Two hinged blades sit on a propeller hub; this part keeps them there. Heights are from the hub's deck, x from the shaft axis.

1. Two hub pins, 2 mm thick, at x ±5.4, rise to 2.85 mm.
2. A round seat in the middle, 4.8 mm across, rises to 0.45 mm, with a pilot hole for one 1.4 x 4 screw (head 2.7 x 1.15 mm).
3. The blade eyes on the pins are 1.5 mm thick and 5 mm across. They must swing freely, with 0.15 mm of end play. Each may carry a small gate mark on its inner end, below mid-height.
4. At 8,400 rpm each blade pulls outward with 13.5 N on its pin.
5. A parent must be able to take the part off and refit it.

Yearly quantity: 800,000.

The end play sets the height of the plate: its underside lies 1.65 mm over the deck, 0.15 mm more than an eye. The plate is 1.2 mm thick, so its top is flush with the pins.

The pins pass through holes of 2.1 mm. They locate the cap and stop it turning, so one screw is enough, and the cap ties the pin tips together if the blades' 13.5 N bends them outward.

In the middle a boss goes down to the hub's seat and takes the screw's clamping force, so tightening cannot pinch the blades. Its radius is 2.8 mm, just inside the 2.9 mm that the eyes leave. A 0.8 mm chamfer on its lower edge gives the gate marks room to swing by. The screw head sinks into a well 1.4 mm deep.

The outline is a lozenge, 17.5 x 8 mm, with sides that taper upward. ABS, injection moulded, is stiff enough.

The model, in CadQuery:

```python
"""Hub cap. Its top lies on z = 0, which is 2.85 mm over the hub's deck."""

import math
import cadquery as cq

WALL = 1.0
RIB_DRAFT = 0.6
RIB = 1.0
SMALL_CLEAR = 1.6
BLADE_PIN_X = 5.4
BLADE_PIN_D = 2
BLADE_PLAY = 0.1
CAP_L, CAP_W, CAP_T, CAP_WELL = 17, 8, 1.2, (3.6, 1.4)
GATE_RELIEF = 0.8  # a chamfer on the cap's boss, under which the gate marks of the blades swing free


def lean(height, angle):
    return abs(height) * math.tan(math.radians(angle))


def peg(d, root, tip, angle=RIB_DRAFT):
    """A boss, or the pin that cores a hole: this diameter at its tip, thicker toward its root."""
    return (
        cq.Workplane("XZ")
        .polyline([(0, root), (d / 2 + lean(tip - root, angle), root), (d / 2, tip), (0, tip)])
        .close()
        .revolve(360, (0, 0, 0), (0, 1, 0))
    )


def make_hub_cap():
    outline = (
        cq.Workplane("XY")
        .moveTo(-CAP_L / 2 - 1, 0)
        .threePointArc((0, -CAP_W / 2), (CAP_L / 2 + 1, 0))
        .threePointArc((0, CAP_W / 2), (-CAP_L / 2 - 1, 0))
        .close()
    )
    lozenge = cq.Sketch().face(outline.val()).vertices().fillet(1.5)
    top = cq.Workplane("XY")
    underside = cq.Workplane(cq.Plane(origin=(0, 0, -CAP_T), xDir=(1, 0, 0), normal=(0, 0, -1)))
    pin_d = BLADE_PIN_D + BLADE_PLAY
    return (
        cq.Workplane("XY", origin=(0, 0, -CAP_T))
        .placeSketch(lozenge)
        .extrude(CAP_T, taper=12)
        .union(peg(CAP_WELL[0] + 2 * RIB, -CAP_T, -CAP_WELL[1] - WALL))
        .faces("<Z")
        .edges()
        .chamfer(GATE_RELIEF)
        .cut(peg(CAP_WELL[0], 0, -CAP_WELL[1], 3))
        .copyWorkplane(top)
        .pushPoints([(0, 0)])
        .hole(SMALL_CLEAR)
        .copyWorkplane(underside)
        .pushPoints([(-BLADE_PIN_X, 0), (BLADE_PIN_X, 0)])
        .cskHole(pin_d, pin_d + 2 * 0.2, 90)
    )


result = make_hub_cap()
```
